At the bottom of a prosthetic knee's air cylinder, one piece must hold a guide bush, seat the return spring and take up spare air space. Datum: the floor of a 24.5 mm well. A 12 mm hole goes 7.5 mm down from it, and a little deeper at reduced size. The bush is 10 mm outside and 8 mm long, with its middle 23 mm above the floor. An 8 mm rod slides through it, down to 7 mm below the floor, and air under the rod must be free to escape. The spring is 19.6 mm inside and 23.6 mm outside. Inside the spring, moving parts come down to 27.8 mm above the floor. The rod pushes the bush sideways with 205 N. The air can be damp. 400 a year.

Every unused bit of space here softens the air cushion, so the guide is as full as the moving parts allow. I turn it from 6061 and anodise it; the loads don't ask for a stronger alloy.

The body is 18.8 mm across, 0.4 mm clear of the spring all round, and 27 mm high, which leaves 0.8 mm under the moving parts. A base 24.3 mm across and 1 mm thick carries the spring and keeps it off the well's floor.

A 12.03 mm spigot, 7 mm long, is pressed into the hole. The side load acts 23 mm up and makes 4.7 N m at its root, or 37 MPa. The bush sits in a 10 mm seat at the top. Below it the bore is 8.6 mm, wider than the rod, so only the bush touches it. A 2 mm side hole lets the air under the rod pass into the chamber.

The model, in build123d:

```python
"""Spring guide."""

from functools import cache
from math import radians, tan
from build123d import *

LEAD = 0.3
WELL_D = 24.5
SUMP_D = 12
TAIL_BUSH_D = 10
BUSH_H = 8
GUIDE_D, GUIDE_BASE_H, GUIDE_H, GUIDE_PLAY = 18.8, 1, 27, 0.2  # it fills the spring, so that little dead air is left
GUIDE_SPIGOT, GUIDE_PRESS, GUIDE_BORE_D, GUIDE_VENT_D, GUIDE_VENT_Z = 7, 0.03, 8.6, 2, 14


def frame(origin, axis):
    """A place whose z points along the axis."""
    return Location(Plane(origin=origin, z_dir=axis))


X = Vector(1, 0, 0)
Z = Vector(0, 0, 1)


def bore(mouth, outward, d, depth, point=0, lead=0, clear=0):
    """Cuts a hole from its mouth inward, with a drill point of that angle, a lead-in, and clear air before it."""
    tip = d / 2 / tan(radians(point / 2)) if point else 0
    outline = [(0, clear), (0, -depth - tip), (d / 2, -depth), (d / 2, -lead), (d / 2 + lead, 0), (d / 2 + lead, clear)]
    with BuildPart(mode=Mode.PRIVATE) as tool:
        with BuildSketch(Plane.XZ):
            Polygon(*dict.fromkeys(outline), align=None)
        revolve(axis=Axis.Z)
    add(frame(mouth, outward) * tool.part, mode=Mode.SUBTRACT)


def half_section(outline):
    """The half section of a turned piece from its (diameter, z) outline."""
    with BuildSketch(Plane.XZ, mode=Mode.PRIVATE) as section:
        Polygon((0, outline[0][1]), *[(d / 2, z) for d, z in outline], (0, outline[-1][1]), align=None)
    return section.sketch


def chamfered(d, foot, top, edge=LEAD):
    return [(d - 2 * edge, foot), (d, foot + edge), (d, top - edge), (d - 2 * edge, top)]


GUIDE = [*chamfered(SUMP_D + GUIDE_PRESS, -GUIDE_SPIGOT, 0)[:2], (SUMP_D + GUIDE_PRESS, 0), (WELL_D - GUIDE_PLAY, 0), (WELL_D - GUIDE_PLAY, GUIDE_BASE_H), (GUIDE_D, GUIDE_BASE_H),
         *chamfered(GUIDE_D, 0, GUIDE_H, 1)[2:]]


@cache
def make_spring_guide():
    with BuildPart() as guide:
        revolve(half_section(GUIDE), axis=Axis.Z)
        Hole(GUIDE_BORE_D / 2)
        bore((0, 0, GUIDE_H), Z, TAIL_BUSH_D, BUSH_H, lead=LEAD)
        bore((GUIDE_D / 2, 0, GUIDE_VENT_Z), X, GUIDE_VENT_D, GUIDE_D / 2, clear=1)  # vents the room under the tail rod
    return guide.part


result = make_spring_guide()
```
